This piston drives a 40 mm rod both ways in a honed steel tube of 63 mm bore.
- Oil acts on either face at up to 7.5 MPa from the pump, and at up to 9 MPa when it is shut in and warms, where the thermal relief opens. The 9 MPa makes 28.1 kN of push or 16.7 kN of pull.
- The rod's square end seats in the front. A bolt with a 25 mm shank comes through from the rear into the rod, gripping 40 mm of piston. Its head is 38 mm across and 20 mm high. An O-ring on its shank seals in the piston's bore.
- At each end of the stroke the piston meets four small pads, together 160 mm², lying 24.5 to 30 mm from the axis. Nothing else may touch there. The worst blow-free load on them is 39.3 kN: the 28.1 kN of push and 11.2 kN from a load that pulls on the rod.
- It must guide the rod's inner end without steel touching the tube, and seal in both directions.
- Overall length up to 80 mm. Build rate 300 a year.

The pads set the material: 39.3 kN on 160 mm² is 246 MPa, and C45 yields at 275 or more. The piston is turned, with the outside, all grooves and the rod's seat cut in one chucking so that rod and tube share an axis.

The rod enters a 40 mm seat, 10 mm deep, with a relief groove in its corner so that the square end lies flat. From the rear, a 48 mm recess 22 mm deep swallows the bolt's head, which therefore never reaches the stop. The rim left round it covers the pads.

The body is 62.4 mm across, 0.3 mm clear of the tube all round. Two grooves hold 10 mm guide bands, 46 mm apart over a length of 72 mm. Between them one groove takes a PTFE glide ring on an O-ring, which seals both ways. The wall between the rear band and the recess is 6 mm.

The model, in CadQuery:

```python
"""Piston."""

import cadquery as cq

bore = 63
rod_d = 40
piston_len = 72
rod_seat = 10
stud_d = 25
band_width = 10
band_thickness = 1.5
piston_d, piston_web, piston_recess = bore - 0.6, 50, 48
# grooves: z, width, d
piston_bands = [(z, band_width + 0.2, bore - 2 * band_thickness) for z in (8, 54)]
glide_groove = (34, 4.2, 52)
rod_seat_relief = (rod_seat - 2, 2, rod_d + 1)

smallest = cq.selectors.RadiusNthSelector(0)

piston = (
    cq.Workplane("XY")
    .circle(piston_d / 2)
    .extrude(piston_len)
    .faces(">Z").edges().chamfer(1)
    .faces(">Z").workplane().cboreHole(stud_d, piston_recess, piston_len - piston_web)
    .faces("<Z").workplane().hole(rod_d, rod_seat)
)

# both ends of the stud bore, the rod end, and the mouth of the recess
piston = (
    piston.edges(smallest).chamfer(1)
    .faces("<Z").edges().chamfer(1)
    .faces(">Z").edges(smallest).chamfer(0.5)
)

for z, width, d in [*piston_bands, glide_groove]:
    ring = (
        cq.Workplane("XY", origin=(0, 0, z))
        .circle(bore / 2)
        .circle(d / 2)
        .extrude(width)
    )
    piston = piston.cut(ring)

z, width, d = rod_seat_relief
relief = cq.Workplane("XY", origin=(0, 0, z)).circle(d / 2).extrude(width)

result = piston.cut(relief)
```
